Twelve spacers per vehicle hold two large plastic side covers at a distance from a steel bed wall, and let them be unscrewed for repair.

1. From the outer face of the steel wall to the flat back of the cover is 38 mm.
2. The cover is 3 mm ASA with a painted outside; nothing may show there.
3. An M5 x 10 screw comes from inside the bed through the 1.5 mm wall. It will be undone many times.
4. Somebody tugging at a cover's edge can load one spacer with 150 N of pull.
5. Temperatures run from frost to a cover in full sun, with rain behind it.
6. 3,600 a year.

With no fixing allowed to show, the spacer is bonded to the cover's back, and the screw enters from the wall side. I make it from ASA too: it bonds to the cover with the same adhesive as any ASA joint, and both grow alike in the sun.

It is a plain cylinder 20 mm in diameter and 38 mm long, turned from rod with 0.5 mm chamfers. Its bonded end has about 255 mm² of area, so 150 N of pull is 0.6 MPa, low for a structural adhesive.

A screw cut straight into ASA would strip after a few repairs. The 6 mm bore takes a brass M5 insert, 8 mm long, melted into the wall end. The bore is drilled right through, which needs no depth stop. Such a simple shape comes off a lathe quickly enough at 3,600 a year, without a mould.

The part in build123d (millimetres):

```python
"""Side boss."""

from build123d import *

WALL = 3
BED_X = 440
SIDE_X = 484
COVER_BOSS_D, INSERT_D = 20, 6
SIDE_BOSS_L = SIDE_X - 2 * WALL - BED_X


def outline(plane, points, radius=0):
    with BuildSketch(plane, mode=Mode.PRIVATE) as sketch:
        with BuildLine():
            Polyline(*points, close=True)
        make_face()
        if radius:
            fillet(sketch.vertices(), radius)
    return sketch.sketch


def circles(plane, points, d):
    with BuildSketch(plane, mode=Mode.PRIVATE) as sketch:
        with Locations(*points):
            Circle(d / 2)
    return sketch.sketch


def holes(plane, points, d, reach=1000):
    extrude(circles(plane, points, d), reach, both=True, mode=Mode.SUBTRACT)


def turned(profile, mode=Mode.ADD):
    revolve(outline(Plane.XZ, profile), Axis.Z, mode=mode)


def sleeve_profile(d, length, lead=0.5):
    return [(d / 2 - lead, 0), (d / 2, lead), (d / 2, length - lead), (d / 2 - lead, length)]


length = SIDE_BOSS_L

with BuildPart() as boss:
    turned([(0, 0), *sleeve_profile(COVER_BOSS_D, length), (0, length)])
    holes(Plane.XY, [(0, 0)], INSERT_D)

result = boss.part
```
